- Four of these hold a sheet-steel battery tray level above a robot's chassis plate, so that the pack can slide out over a wheel.
- From the plate's top face to the tray's underside: 37 mm.
- An M4 screw passes down through each one into the plate. The screws stand at 108 mm fore and aft and 62 mm to each side of the robot's centre.
- Each screw clamps with about 2.5 kN. The pack weighs 4.4 kg, so its own load is small beside that.
- Indoors, dry, under covers.
- 400 a year.

The screw's clamping force is the real load here, and the length is the only size that matters to the neighbours. That calls for a piece of tube, sawn square to 37 mm and tumbled to take off the burrs. Turning it from bar would add nothing.

I choose aluminium tube of 10 mm with a 5 mm bore. The bore leaves 0.5 mm round an M4 screw, enough to drop it through without hunting. The ring's section is 59 mm², so 2.5 kN presses it with 42 MPa, far below what 6061-T6 bears. A plastic spacer would creep under that load and let the screw go slack.

CAD program (CadQuery, mm):

```python
"""Battery spacer."""

import cadquery as cq

SKIRT = [(280.5, 56), (279.3, 102), (275.8, 107.5), (274.7, 152)]
WHEEL_R = 75
BLOCK_UP = 35
PLATE_Z = WHEEL_R + BLOCK_UP
PLATE_T = 5
PLATE_TOP = PLATE_Z + PLATE_T
BATTERY_SHELF_Z = SKIRT[-1][1]  # the pack slides out to the rear, over wheel and skirt

d = 10
bore = 5
length = BATTERY_SHELF_Z - PLATE_TOP

result = cq.Workplane("XY").circle(d / 2).circle(bore / 2).extrude(length)
```
